Connecting rod for a mock V8 on a toy truck. Eight go in each kit, so 480,000 a year, and a child fits every one by hand.

One end turns on a crank pin 2.4 mm across. The pin is 2.7 mm long between its webs and is shared by two rods side by side. The other end turns on a piston's wrist pin, 1.6 mm across, 14 mm from the crank pin. The wrist pin is open at one end, and once the piston is in its bore the wall keeps the rod on it. The crank is one piece, so the rod has to go on its pin from the side.

The throw is 3.5 mm, so the rod swings about 14.5° each way, at 131 rpm and dry. The only load is the piston's friction, pushing and pulling.

Since the crank pin can only be reached from the side, the big end is an open clip. Its mouth is 2.2 mm wide for the 2.4 mm pin, so it springs by 0.2 mm and then holds against the pull of a sliding piston. The mouth flares to guide the pin, and faces away from the piston so that the push lands on solid material.

Acetal is springy enough for the clip and runs dry on both pins. The bores are 0.15 mm over the pins. The small end is a closed eye, because it slips on over the wrist pin's open end.

Two rods share 2.7 mm, so each is 1.2 mm thick, which leaves 0.3 mm between the pair and the webs. The shank tapers from 2.4 to 1.6 mm wide. The rod is flat with the same outline right through, so it moulds in a simple two-part tool with many cavities.

The model, in FreeCAD:

```python
"""Rod. Its big end is an open clip that snaps on the crank pin."""

import FreeCAD as App
import Part
from FreeCAD import Vector

CRANK_PIN_D = 2.4
ROD_L = 14
ROD_T = 1.2
BIG_END_D = 4.4
WRIST_D = 1.6


def lengthwise(*half):
    """An outline that is symmetric about its first axis."""
    corners = [*half, *[(x, -y) for x, y in reversed(half)]]
    points = [Vector(x, y, 0) for x, y in corners]
    return Part.Face(Part.makePolygon(points + points[:1]))


def prism(face, height):
    return face.extrude(Vector(0, 0, height))


jaw = CRANK_PIN_D / 2 - 0.1
wrist = Vector(ROD_L, 0, 0)

rod = Part.makeCylinder(BIG_END_D / 2, ROD_T)
rod = rod.fuse(prism(lengthwise((1, 1.2), (ROD_L - 1, 0.8)), ROD_T))
rod = rod.fuse(Part.makeCylinder(3.4 / 2, ROD_T, wrist)).removeSplitter()
rod = rod.cut(Part.makeCylinder((CRANK_PIN_D + 0.15) / 2, ROD_T))
rod = rod.cut(prism(lengthwise((0, jaw), (-1, jaw), (-2.4, jaw + 0.5)), ROD_T))
rod = rod.cut(Part.makeCylinder((WRIST_D + 0.15) / 2, ROD_T, wrist))

result = rod.removeSplitter()
Part.show(result)
```
